The electronics of a right powered thigh hang under its frame and need a housing that also carries the power button and the charge socket.

Datum: knee axis; X along the thigh to the rear, Y up.
- White covers, 35 mm thick, end above the line (50, -1), (107, 0), (420, -19), and in a 40 mm radius round the knee.
- M3 threads on both sides of the frame at (160, -14.7) and (250, -24.1). The seats lie 12 mm outward and 13.5 mm inward of the middle.
- The board carrier's underside runs from (92, -50) to (296, -62), 23 mm wide.
- A 72 mm drive flange at (365, 0) comes through the outer side.
- Keep X 36 to 47.5, Y -32 to 0 free, 17 mm wide, for the frame's horn. Above Y -18 the frame itself passes there, 24 mm thick and with a screw's head on its inner side: keep 28 mm free, up to X 50.
- Button thread M12, socket thread M8; both reached from behind or below.
- Between the wearer's legs: at most 40 mm thick, no sharp edges.
- 30 a year.

This is a long, deep trough with posts, holes at odd angles and a large side opening. Printed in nylon powder it needs no tool, and paint gives it the finish. It is turned 33° so that it lies corner to corner in the powder bed.

The housing is 35 mm thick, flush with the covers above, and its edges are rounded 8 mm because it passes the wearer's legs. The skin is 1.5 mm: it guards the boards but carries no leg load.

Four 9 mm posts reach inward to the frame, so the screws clamp on solid plastic and don't pull the skin in. Their heads are sunk. The inner posts are 1.5 mm shorter, to match the seats.

Button and socket sit at the rear end and on the underside near it, each on a pad thickened to 2.6 mm for its nut. The drive's opening leaves 0.7 mm round the flange. A shallow flute runs along each side, 0.7 mm deep; the skin under it is only 0.8 mm.

The model, in CadQuery:

```python
"""Under housing right."""

import math
import cadquery as cq

THIGH = 365
FRAME_HALF = 15.5
FRAME_WAIST = 12
BOSS_R = 4
DRIVE_CASE_R = 40
BOTTOM_SLOPE = -6
HOUSING_SCREWS = (160, 250)
HORN_HALF = 8
HORN_ROOT = -18
FLANGE_D = 72
SKIN, THIGH_HALF, THIGH_EDGE, KNEE_CAP_R = 1.5, 17.5, 7, 40
BLACK_LINE = ((50, -1), (107, 0), (420, -19))
UNDER_SKIN = [(49, -13, 9), (84, -41, 11), (388, -60, 14), (403, -39, 12), (396, 10, 12), (58, 10, 12)]
HOUSING_NEST = 33
HEAT_PLATE_T = 1.5


def polar(r, angle, about=(0, 0)):
    return about[0] + r * math.cos(math.radians(angle)), about[1] + r * math.sin(math.radians(angle))


def on_line(line, x, lift=0):
    (x0, y0), (x1, y1) = line
    return x, y0 + (y1 - y0) * (x - x0) / (x1 - x0) + lift


def slope(line):
    return math.degrees(math.atan2(line[1][1] - line[0][1], line[1][0] - line[0][0]))


MOTOR_AT = (THIGH, 0)
bottom = polar(DRIVE_CASE_R, BOTTOM_SLOPE - 90, MOTOR_AT)
FRAME_BOTTOM = polar(-THIGH, BOTTOM_SLOPE, bottom), bottom
HOUSING_HOLES = [on_line(FRAME_BOTTOM, u, BOSS_R) for u in HOUSING_SCREWS]


def level(z0, z1):
    """The workplane at the lower of two levels."""
    return cq.Workplane("XY", origin=(0, 0, min(z0, z1)))


def belt(circles, z0, z1):
    """A plate whose outline runs anticlockwise round circles (x, y, r)."""
    ways = [
        slope((a, b)) - math.degrees(math.asin((b[2] - a[2]) / math.dist(a[:2], b[:2]))) - 90
        for a, b in zip(circles, circles[1:] + circles[:1])
    ]
    outline = level(z0, z1)
    for i, (x, y, r) in enumerate(circles):
        come, go = ways[i - 1], ways[i]
        turn = (go - come) % 360
        start, middle, end = [polar(r, come + turn * f, (x, y)) for f in (0, 0.5, 1)]
        outline = outline.lineTo(*start) if i else outline.moveTo(*start)
        outline = outline.threePointArc(middle, end)
    return outline.close().extrude(abs(z1 - z0))


def layer(points, z0, z1):
    """Extrudes a polygon from one level to another."""
    return level(z0, z1).polyline(points).close().extrude(abs(z1 - z0))


def rounds(points, d, z0, z1):
    """Holes, or bosses, from one level to another."""
    return level(z0, z1).pushPoints(points).circle(d / 2).extrude(abs(z1 - z0))


def skin(inset):
    """The under skin as a solid, with the edges of its faces rounded."""
    half = THIGH_HALF - inset
    outline = [(x, y, r - inset) for x, y, r in UNDER_SKIN]
    return belt(outline, -half, half).faces("|Z").edges().fillet(THIGH_EDGE + 1 - inset)


def black_side():
    """Where the under housing takes over from the white covers."""
    side = layer([(30, -90), (430, -90), *BLACK_LINE[::-1], (30, -14)], -20, 20)
    return side.cut(rounds([(0, 0)], 2 * (KNEE_CAP_R + 1.2), -20, 20))


POWER_BUTTON = cq.Plane((*polar(13, -31, (395.5, -49.5)), 0), xDir=(0, 0, 1), normal=(*polar(1, -31), 0))
CHARGE_JACK = cq.Plane((345, -70.9, 0), xDir=(0, 0, 1), normal=(*polar(1, -94.1), 0))


def under_housing():
    housing = skin(0).cut(skin(SKIN)).intersect(black_side())

    # the frame and its horn pass here
    housing = housing.cut(
        layer([(36, HORN_ROOT - 0.5), (50, HORN_ROOT - 0.5), (50, 0), (36, 0)], -FRAME_WAIST - 2, FRAME_WAIST + 2)
    )
    housing = housing.cut(layer([(36, -32), (47.5, -32), (47.5, 0), (36, 0)], -HORN_HALF - 0.5, HORN_HALF + 0.5))
    housing = housing.cut(rounds([MOTOR_AT], FLANGE_D + 1.4, 5, 20))

    for way, seat in ((1, FRAME_WAIST), (-1, FRAME_WAIST + HEAT_PLATE_T)):
        groove = way * (THIGH_HALF - 0.7)
        housing = (
            housing.union(rounds(HOUSING_HOLES, 9, way * seat, way * (THIGH_HALF - 1)))
            .cut(rounds(HOUSING_HOLES, 3.4, way * 5, way * 20))
            .cut(rounds(HOUSING_HOLES, 6.2, way * FRAME_HALF, way * 20))
            .cut(belt([(104, -27, 5), (366, -47, 5)], groove, way * 20))  # the long flute
            .cut(layer([(74, -4), (74.8, -4), (88.8, -43), (88, -43)], groove, way * 20))  # seam behind the nose
        )

    for seat, d in ((POWER_BUTTON, 12.2), (CHARGE_JACK, 8.2)):
        boss = cq.Workplane(seat).workplane(offset=-2).circle((d + 4.5) / 2).extrude(2.6)
        hole = cq.Workplane(seat).circle(d / 2).extrude(4, both=True)
        housing = housing.union(boss).cut(hole)
    return housing


result = under_housing().mirror("XY").rotate((0, 0, 0), (0, 0, 1), HOUSING_NEST)
```
